Three wires, each 1.2 mm in diameter and joined side by side as a flat ribbon, leave a small servo through a notch in its end wall. The notch is 5.05 mm wide at the top, 5.35 mm at its open side and 2.8 mm high; a cover closes that side. The wall is 0.95 mm thick. Measured inward from its outer face, a rib stands at 1.75 mm. The wires pass at mid-height of the notch. We need a part that fills the notch, keeps splashes out and takes pulls on the lead before they reach the solder joints. Nothing may stand out beyond the wall, because the servo drops through a close cut-out. Grease is present inside, and air is at -10 to 60 °C. Annual quantity: 100,000.

Sealing and grip both come from squeeze, so this is a rubber moulding, in NBR because of the grease. The part in the wall is 5.5 x 3.1 mm in a notch that averages 5.2 x 2.8 mm, so closing the cover compresses it on all sides and onto the wires.

Each wire passes through a 1.1 mm bore, 0.1 mm under its size. A 0.5 mm high slit joins the three bores to follow the webs of the ribbon.

Behind the wall is a flange, 6.4 mm wide and 0.8 mm thick. It overlaps the notch by about 0.6 mm at the sides and top, so a pull on the lead draws it against the wall and not through it. Its back lies 1.75 mm in from the wall's outer face and just reaches the rib, which stops it from being pushed in. The part's outer face is set back 0.3 mm from the wall's, because rubber keeps its volume: about 14 mm² of section is squeezed into the 11.2 mm² that the wires leave free, so a flush face could bulge up to about 0.25 mm beyond the wall, which the cut-out does not allow. The set-back leaves 0.65 mm in the wall, which swells to about 0.8 mm and so stays within the wall's 0.95 mm. The wires themselves are held by friction only, so the pull force has to be tested.

The part in build123d (millimetres):

```python
"""Grommet. Strain relief, squeezed a fifth between notch, cover and lead, and set back outside, where the squeeze swells it: z runs out of the case from the wall's outer face."""

from build123d import *

WALL = 0.95
LEAD_D = 1.2
NOTCH_W, NOTCH_H, GROMMET_FLANGE, GROMMET_RIM, GROMMET_SQUEEZE = 5.2, 2.8, 0.8, 0.6, 0.15
GROMMET_SETBACK = 0.3  # from the wall's outer face, so that the squeezed rubber swells within the wall
LEAD_GRIP, LEAD_WEB = 0.1, 0.5  # the grommet's bore is so much under each wire; the slit that joins the three


def level(z):
    return Plane.XY.offset(z)


def lead_section():
    """The bore of the grommet, which follows the ribbon's three wires."""
    with BuildSketch() as outline:
        Rectangle(2 * LEAD_D, LEAD_WEB)
        with GridLocations(LEAD_D, 0, 3, 1):
            Circle((LEAD_D - LEAD_GRIP) / 2)
    return outline.sketch


foot = -NOTCH_H / 2 - GROMMET_SQUEEZE
with BuildPart() as grommet:
    for rim, corner, start, length in ((GROMMET_SQUEEZE, 0.1, -WALL, WALL - GROMMET_SETBACK), (GROMMET_RIM, 0.5, -WALL - GROMMET_FLANGE, GROMMET_FLANGE)):
        with BuildSketch(level(start)):
            with Locations((0, foot)):
                RectangleRounded(NOTCH_W + 2 * rim, NOTCH_H + GROMMET_SQUEEZE + rim, corner, align=(Align.CENTER, Align.MIN))
        extrude(amount=length)
    extrude(lead_section(), amount=2 * WALL, both=True, mode=Mode.SUBTRACT)

result = grommet.part
```
